Two motor-driver boards need a platform inside the base of a delivery robot. Datum: a point on the robot's centreline, midway between the boards' fore and aft holes; x runs rearward and y sideways.
- Boards: 90 x 110 mm each, with M3 holes at x = ±40 and at y = 38 and 138 mm on both sides. They need air beneath.
- Supports: four 14 mm pillars at x = -40 and +26, y = ±168. M6 screws come down through a second deck and its spacers into the pillars.
- A suspension screw lies below at x = -8, y = ±150 and must be reached by a hex key from above.
- A 4 mm sensor lead drops through at x = -18, y = 18.
- Room: batteries begin at x = -65, a wall at x = +82; side pillars leave y = ±218.
- Dry, indoors. 300 a year.

The boards weigh little, so the deck is mainly a hole pattern. A flat blank of 2 mm aluminium 5052, laser-cut, gives all of it in one operation with no bend.

It measures 126 x 352 mm, from x = -50 to +76, with 6 mm corners. Four 6.6 mm holes pass the M6 screws. Eight 4.2 mm holes take pressed-in M3 standoffs, 10 mm long and flush with the underside, which leave 8 mm of air under the boards. Nobody then has to hold a nut below the deck.

A 60 x 50 mm window in the middle, with 10 mm corners, passes the sensor lead with room for its plug. Two 12 mm holes stand over the suspension screws, so a key reaches them with the deck in place. They lie outboard of the boards, so these stay in place too.

The model, in build123d:

```python
"""Driver deck. The brief's datum lies at x = -212, y = 0 here; the underside is at z = 0."""

from build123d import *

SIDES = (-1, 1)                                           # left, right
CLEAR = {3: 3.4, 4: 4.5, 5: 5.5, 6: 6.6, 8: 9}            # clearance holes
STANDOFF_D = 4.2
ALU_T = 2
DECK_X = (-262, -136)
DECK_HALF = 176
DECK_PILLAR_X = (-252, -186)
DECK_PILLAR_Y = 168
DECK_ACCESS = 12
ARM_PLATE_Y = 147
ARM_T = 6
ARM_MID_Y = ARM_PLATE_Y + ARM_T / 2
SPRING_X = -220
DRIVER_HOLES = [(x, y) for x in (-40, 40) for y in (-50, 50)]
DRIVER_AT = (-212, 88)


def grid(xs, ys):
    return [(x, y) for x in xs for y in ys]


def about(middle, pitch):
    return middle - pitch / 2, middle + pitch / 2


DECK_PILLAR_AT = grid(DECK_PILLAR_X, (-DECK_PILLAR_Y, DECK_PILLAR_Y))
GUIDE_POST_AT = grid([SPRING_X], (-ARM_MID_Y, ARM_MID_Y))


def panel(u, v, radius=0):
    """A rectangle between two values on each axis of a sketch."""
    with BuildSketch() as sketch:
        with Locations((sum(u) / 2, sum(v) / 2)):
            size = abs(u[1] - u[0]), abs(v[1] - v[0])
            RectangleRounded(*size, radius) if radius else Rectangle(*size)
    return sketch.sketch


def discs(d, places):
    with BuildSketch() as sketch:
        with Locations(*places):
            Circle(d / 2)
    return sketch.sketch


def on_driver(side, x, y):
    return DRIVER_AT[0] + side * x, side * (DRIVER_AT[1] + y)


DRIVER_STANDOFF_AT = [on_driver(s, *p) for s in SIDES for p in DRIVER_HOLES]
standoffs = DRIVER_STANDOFF_AT
windows = [panel(about(DRIVER_AT[0], 60), about(0, 50), 10), discs(DECK_ACCESS, GUIDE_POST_AT)]

with BuildPart() as part:
    with BuildSketch():
        add(panel(DECK_X, (-DECK_HALF, DECK_HALF), 6))
        add([discs(CLEAR[6], DECK_PILLAR_AT), discs(STANDOFF_D, standoffs), *windows], mode=Mode.SUBTRACT)
    extrude(amount=ALU_T)

result = part.part
```
